Two optical fibre heads look up through the deck of a wafer aligner to confirm that a wafer is there. Each needs a support from the base plate, so 600 a year.

Datum: the base's top face, under the middle of the head. Left and right are seen from behind the head. In mm:
- The head is 17 wide, 4 thick and weighs 5 g. Its flat back is 2 behind the datum, with 2.9 holes 4.5 to each side, 110 up.
- It stands in a deck opening of 18 x 5, centred on the datum, and must not touch the edges.
- The deck's underside is 122 up.
- The base has a 4.5 screw hole 3 to the left and a 3 mm dowel, 4 proud, 4.5 to the right; both lie 6 behind the datum.
- Free room: 9.5 to each side, and from 2 to 14 behind.

The head has only 0.5 mm of air all round in the deck, so the support must not swing on its screw. A 16 x 8 mm flat bar has room in its foot for an M4 thread and a dowel hole 7.5 mm apart.

The screw can shift 0.25 mm in the base's hole, so the post can turn about the dowel by 0.25/7.5 = 0.033 rad. The head's far end is 13 mm from the dowel and moves 13 x 0.033 = 0.43 mm, which alone leaves 0.07 mm of air. But the deck can shift 0.2 mm on its own M3 screws in 3.4 mm holes, and 0.43 + 0.2 = 0.63 mm would touch. So the post must be held square to the base's edge while its screw is tightened.

The post is drawn 6061-T6, sawn, faced to 122 mm and anodised. At that length its top meets the deck's underside and props the plate beside the opening. Two M2.5 threads for the head go through the 8 mm thickness, 110 mm up. The dowel hole is 3.02 mm wide and 5 mm deep, so the dowel does not touch its bottom.

CAD program (build123d, mm):

```python
"""Fibre post. The origin is the middle of its foot, 6 behind the brief's datum, and y points to the head.

DECK_Z and the height in FIBRE_SCREWS count from the base's underside, BASE_T below the origin.
"""

from build123d import *

UP = (0, 0, 1)
DOWN = (0, 0, -1)
PY = (0, 1, 0)
CUT = Mode.SUBTRACT


def grid(firsts, seconds):
    return [(a, b) for a in firsts for b in seconds]


def pair(half, middle=0):
    return middle - half, middle + half


def corners(xs, ys):
    return [(xs[0], ys[0]), (xs[1], ys[0]), (xs[1], ys[1]), (xs[0], ys[1])]


def spots(way, level, points):
    """Places of holes and screws on the face that looks along way; points give the other two coordinates."""
    k = [abs(v) for v in way].index(1)
    return [Plane((*p[:k], level, *p[k:]), z_dir=way).location for p in points]


PITCH = {2: 0.4, 2.5: 0.45, 3: 0.5, 4: 0.7, 5: 0.8}
THREAD_DEPTH = {2: 5, 2.5: 6, 3: 7, 4: 8.5}
SLIP = 0.02
DOWEL_D = 3
DOWEL_PROUD = 4
BASE_T = 10
DECK_Z = 132
FLAT_BAR = (16, 8)
FLAT_FOOT, FLAT_DOWEL = [(-3, 0)], [(4.5, 0)]  # a flat post stands free, so a dowel beside its screw keeps its aim
FIBRE_SCREWS = grid(pair(4.5), [120])


def outline(points, plane=Plane.XY):
    """A sketch through corners (a, b) or (a, b, radius)."""
    with BuildSketch(plane) as sketch:
        Polygon(*[p[:2] for p in points], align=None)
        for a, b, radius in (p for p in points if len(p) == 3):
            fillet(sketch.vertices().sort_by_distance((a, b, 0))[0], radius)
    return sketch.sketch


def slab(points, z0, z1, mode=Mode.ADD):
    extrude(outline(points, Plane.XY.offset(z0)), z1 - z0, dir=UP, mode=mode)


def block(xs, ys, zs, radius=0, mode=Mode.ADD):
    slab([(*c, radius) if radius else c for c in corners(xs, ys)], *zs, mode)


def drill(places, d, depth):
    with Locations(*places):
        Cylinder(d / 2, depth, align=(Align.CENTER, Align.CENTER, Align.MAX), mode=CUT)


def tap(places, m, depth=None):
    """A blind thread, with the tap drill three pitches deeper."""
    depth = depth or THREAD_DEPTH[m]
    drill(places, m, depth)
    drill(places, m - PITCH[m], depth + 3 * PITCH[m])


def ream(places, fit=SLIP, depth=DOWEL_PROUD):
    """Blind holes for dowels that go in so deep."""
    drill(places, DOWEL_D + fit, depth + 1)
    drill(places, DOWEL_D - 0.2, depth + 2)


def dowel_holes(points):
    ream(spots(DOWN, 0, points))


def above(level, points):
    """Points on an upright face, with their heights counted from level."""
    return [(p[0], p[1] - level, *p[2:]) for p in points]


top = DECK_Z
m = 2.5
screws = FIBRE_SCREWS

width, thick = FLAT_BAR
with BuildPart() as part:
    block(pair(width / 2), pair(thick / 2), (0, top - BASE_T))
    tap(spots(DOWN, 0, FLAT_FOOT), 4)
    dowel_holes(FLAT_DOWEL)
    drill(spots(PY, thick / 2, above(BASE_T, screws)), m, thick)

result = part.part
```
